On top of a valve actuator, the pinion's end sticks out through a circlip and washers. A cap should cover these from splashes and dirt, turn with the pinion, and carry two opposite marks so that a fitter sees it turn. Heights are in mm from the actuator's top face.
- Pinion: 17.8 diameter, narrowing to 16 at a shoulder at 8, then a 12 square up to 20. A round groove of 11 diameter cuts the square from 8 to 10.4.
- The pinion's end has a slot, 4 deep, for a switch box shaft. It must stay open.
- Washers of 28 and 25 diameter and a 22 circlip lie below 3.3.
- A bracket leaves 57 between its legs and 32 of height.
- The cap goes on and comes off by hand, from above.
- It gets hosed down, at -10 to 50 °C, and carries no load.
- 6,000 a year.

With no load to carry, the cap can be a thin ABS moulding that clips on without a screw. Its wall is 2 mm.

The skirt is 39 mm across, wide enough to go over the 28 mm washer. Inside, a hub with a square socket of about 12.3 mm fits the pinion's square, so the cap turns with it. The hub rests on the shoulder at 8 mm, which holds the skirt 1 mm above the fixed face, where it can't drag. The top ends at 19.5 mm, 0.5 mm below the pinion's end, and the socket goes right through, so the slot stays open.

Four slits free two legs of the hub, each 6 mm wide. Their barbs reach 0.4 mm behind the square's flats, into the groove. The slits' sides lean by 4 degrees, so the mould's halves can shut against each other there without scuffing.

The barbs' upper faces slope at 45 degrees, so that a pull spreads the legs and the cap comes off by hand. Level faces would lock under the square, and the skirt keeps fingers from the legs. Each leg is 6 mm wide, 1.4 mm thick and about 7 mm long, and ABS has a modulus of about 2,300 MPa, so bending a leg by 0.4 mm takes 2,300 × 6 × 1.4³ × 0.4 / (4 × 7³) = 11 N. With a friction of 0.3, the slope makes that a pull of 11 × 1.3 / 0.7 = 20 N, or about 40 N for both legs, which a hand can manage.

Two raised arrows, 0.5 mm high, are the marks.

CAD program (CadQuery, mm):

```python
"""Pinion cap. Z = 0 is the skirt's lower edge, 1 mm above the actuator's top face; TOP, DRIVE_Z and KNOB_Z count from the actuator's axis."""

import cadquery as cq

SIDES = (1, -1)
TOP = 46
DRIVE_Z = TOP + 8
DRIVE_SQUARE = 12
KNOB_R, KNOB_TOP_R, KNOB_SKIRT, KNOB_H, KNOB_WALL, KNOB_Z = 19.5, 13, 7, 18.5, 2, TOP + 1
KNOB_HUB, KNOB_SOCKET, KNOB_LEG, KNOB_BARB = DRIVE_SQUARE + 3.2, DRIVE_SQUARE + 0.3, 6, [(6.2, 7), (5.6, 8.3), (5.6, 8.6), (6.2, 9.2)]  # the barbs slope at 45 degrees above, so that a pull frees them
KNOB_SLIT, SHUT_OFF = (2.2, 3.6), 4  # the slits' edges lean, so that the mould's halves shut at an angle
ARROW = [(14, -2), (16.2, -2), (16.2, -3.5), (18.4, 0), (16.2, 3.5), (16.2, 2), (14, 2)]


def level(z):
    return cq.Workplane("XY", origin=(0, 0, z))


def turned(profile):
    """Revolves a (radius, height) profile, closed to the axis, about Z."""
    points = [(0, profile[0][1]), *profile, (0, profile[-1][1])]
    return cq.Workplane("XZ").polyline(points).close().revolve(360, (0, 0, 0), (0, 1, 0))


def knob_profile(inset):
    return [(KNOB_R - inset, 0), (KNOB_R - 0.2 - inset, KNOB_SKIRT - inset / 4), (KNOB_TOP_R - inset / 2, KNOB_H - inset)]


def knob_socket(depth):
    return level(KNOB_H).rect(KNOB_SOCKET, KNOB_SOCKET).extrude(-depth, taper=0.55)


def knob_slits():
    """Four tapered slits free two barbed legs."""
    hub_end = DRIVE_Z - KNOB_Z
    return (
        level(hub_end)
        .rarray(KNOB_LEG + KNOB_SLIT[0], (KNOB_HUB + KNOB_SOCKET) / 2, 2, 2)
        .rect(*KNOB_SLIT)
        .extrude(KNOB_H - KNOB_WALL - hub_end - 0.7, taper=SHUT_OFF)
    )


# raised arrows
arrows = level(KNOB_SKIRT)
for s in SIDES:
    arrows = arrows.polyline([(-s * y, s * x) for x, y in ARROW]).close()
arrows = arrows.extrude(KNOB_H, taper=1)

part = (
    arrows.intersect(turned(knob_profile(-0.5)))
    .union(turned(knob_profile(0)))
    .cut(turned(knob_profile(KNOB_WALL)))
)

hub_end, ceiling = DRIVE_Z - KNOB_Z, KNOB_H - KNOB_WALL
hub_outline = cq.Sketch().rect(KNOB_HUB, KNOB_HUB).vertices().fillet(2)
hub = level(KNOB_H).placeSketch(hub_outline).extrude(hub_end - KNOB_H, taper=1)
ceiling_edges = cq.selectors.BoxSelector(
    (-KNOB_R, -KNOB_R, ceiling - 0.02), (KNOB_R, KNOB_R, ceiling + 0.02), boundingbox=True
)
part = part.union(hub).edges(ceiling_edges).fillet(0.6)
part = part.cut(knob_socket(KNOB_H)).cut(knob_slits())

for s in SIDES:
    barb = (
        cq.Workplane("YZ")
        .polyline([(s * y, z) for y, z in KNOB_BARB])
        .close()
        .extrude(KNOB_LEG / 2 - 0.3, both=True)
    )
    part = part.union(barb)

result = part
```
